We need the belt for a climbing flipper, 120 a year. It grips stair edges and is driven by the robot's track.

Its two wheels have 24 and 31 grooves at 20 mm pitch. Their rims have radii of 75 and 97.3 mm, and the centres are 284 mm apart, adjustable by 2 mm. The grooves are 5.3 mm deep and 7.6 mm wide at the foot. Flanges leave 29 mm between them and stand 2 mm above the rims.

At the smaller wheel the belt must reach the floor together with the main track beside it, 92 mm from the axle. Stair edges should meet the belt and never the flanges.

One flipper may have to pass on a whole track's torque, 35 N m in steady running and 60 N m at its peak. Expect oil, rain and sharp steel gratings. The robot works in explosive gas and its wheels are earthed through the belts, so the rubber must stay under 1 GOhm. The belt must not stretch noticeably, since only the 2 mm is there to take it up.

The wheels and their spacing call for 56 teeth, or 1,120 mm. The belt is 28 mm wide and so has 0.5 mm to each flange. Its 3 mm back stands 1 mm above the flanges, so edges meet rubber first. Lugs of 14 mm bring the total to 75 + 3 + 14 = 92 mm, level with the main track.

Twenty lugs give one every 56 mm. Each widens toward its root, where a stair edge bends it.

The rubber is nitrile, against the oil, and is filled with carbon black to stay under 1 GOhm. Rubber alone would stretch. It is pressed over an endless sleeve of aramid cords, 24 mm wide, that lies in the back just outside the teeth. The pull at the peak is 60 N m/0.076 m = 790 N, against 2.4 kN for the cords.

The teeth are 5 mm high and clear the groove's bottom. A two-plate mould forms teeth and lugs together. Narrow noses on its core hold the cords in place and leave a small slot between teeth.

The model, in CadQuery:

```python
"""Flipper belt. The smaller wheel's axle is the z axis, and z counts from the robot's middle plane."""

import math
import cadquery as cq

BELT_PITCH, BELT_TOOTH, BELT_BACK, LUG_HEIGHT = 20, 5, 3, 14  # T20 profile
HUB_TEETH = 24
HUB_R = 75
TIP_R = 97.3
FLIPPER_BELT_TEETH = 56
FLIPPER_LUGS = 20
BELT_CORDS = (0.7, 2.1)
FLIPPER = 284
FLIPPER_BELT = (171, 199)


def polar(r, angle, centre=(0, 0)):
    return centre[0] + r * math.cos(math.radians(angle)), centre[1] + r * math.sin(math.radians(angle))


def outlines(places, points, low, high):
    """The outline through the points, extruded from low to high at each place."""
    prism = cq.Workplane("XY", origin=(0, 0, low)).polyline(points).close().extrude(high - low).val()
    return cq.Workplane("XY").pushPoints(places).eachpoint(lambda place: prism.moved(place))


def belt_arcs(wheels):
    """Each wheel (centre, r), taken anticlockwise, with the angles at which the belt meets and leaves it."""
    ways = [math.degrees(math.atan2(b[1] - a[1], b[0] - a[0]) - math.acos((ra - rb) / math.dist(a, b))) for (a, ra), (b, rb) in zip(wheels, wheels[1:] + wheels[:1])]
    return [(centre, r, meet % 360, meet % 360 + (leave - meet) % 360) for (centre, r), meet, leave in zip(wheels, ways[-1:] + ways, ways)]


def belt_face(wheels, extra, low, high):
    """All within extra of a belt's inner face, from low to high."""
    arcs = [[polar(r + extra, a, centre) for a in (meet, (meet + leave) / 2, leave)] for centre, r, meet, leave in belt_arcs(wheels)]
    loop = cq.Workplane("XY", origin=(0, 0, low)).moveTo(*arcs[-1][2])
    for start, middle, end in arcs:
        loop = loop.lineTo(*start).threePointArc(middle, end)
    return loop.close().extrude(high - low)


def belt_places(wheels, count, first=0.0):
    """Even steps round a belt's inner face, from the far side of its first wheel; x points outward."""
    cord, arcs = BELT_PITCH * HUB_TEETH / math.tau - HUB_R, belt_arcs(wheels)
    runs = [(math.radians(leave - meet) * (r + cord), math.dist(polar(r, leave, centre), polar(following[1], leave, following[0]))) for (centre, r, meet, leave), following in zip(arcs, arcs[1:] + arcs[:1])]
    length, places = sum(map(sum, runs)), []
    for k in range(count):
        s = (math.radians(180 - arcs[0][2]) * (arcs[0][1] + cord) + (k + first) / count * length) % length
        for (centre, r, meet, _), (wrap, straight) in zip(arcs, runs):
            if 0 <= s < wrap + straight:
                angle = meet + math.degrees(min(s, wrap) / (r + cord))
                places.append(cq.Location(cq.Vector(*centre), cq.Vector(0, 0, 1), angle) * cq.Location(cq.Vector(r, max(s - wrap, 0), 0)))
            s -= wrap + straight
    return places


def belt_cords(wheels, low, high):
    return belt_face(wheels, BELT_CORDS[1], low + 2, high - 2).cut(belt_face(wheels, BELT_CORDS[0], low + 2, high - 2))


def belt(wheels, teeth, lugs, low, high):
    tooth = [(-BELT_TOOTH, -2.6), (1, -4.8), (1, 4.8), (-BELT_TOOTH, 2.6)]
    lug = [(BELT_BACK - 2, -11), (BELT_BACK + LUG_HEIGHT, -4), (BELT_BACK + LUG_HEIGHT, 4), (BELT_BACK - 2, 11)]
    nose = [(-1, -0.5), (BELT_CORDS[0] + 0.02, -0.5), (BELT_CORDS[0] + 0.02, 0.5), (-1, 0.5)]
    return (
        belt_face(wheels, BELT_BACK, low, high)
        .cut(belt_face(wheels, 0, low, high))
        .union(outlines(belt_places(wheels, teeth), tooth, low, high))
        .union(outlines(belt_places(wheels, lugs, 0.5), lug, low, high))
        .cut(belt_cords(wheels, low, high))
        # left by the core's noses, on which the cords lie
        .cut(outlines(belt_places(wheels, teeth, 0.5), nose, low, high))
    )


FLIPPER_WHEELS = [((0, 0), HUB_R), ((FLIPPER, 0), TIP_R)]

result = belt(FLIPPER_WHEELS, FLIPPER_BELT_TEETH, FLIPPER_LUGS, *FLIPPER_BELT)
```
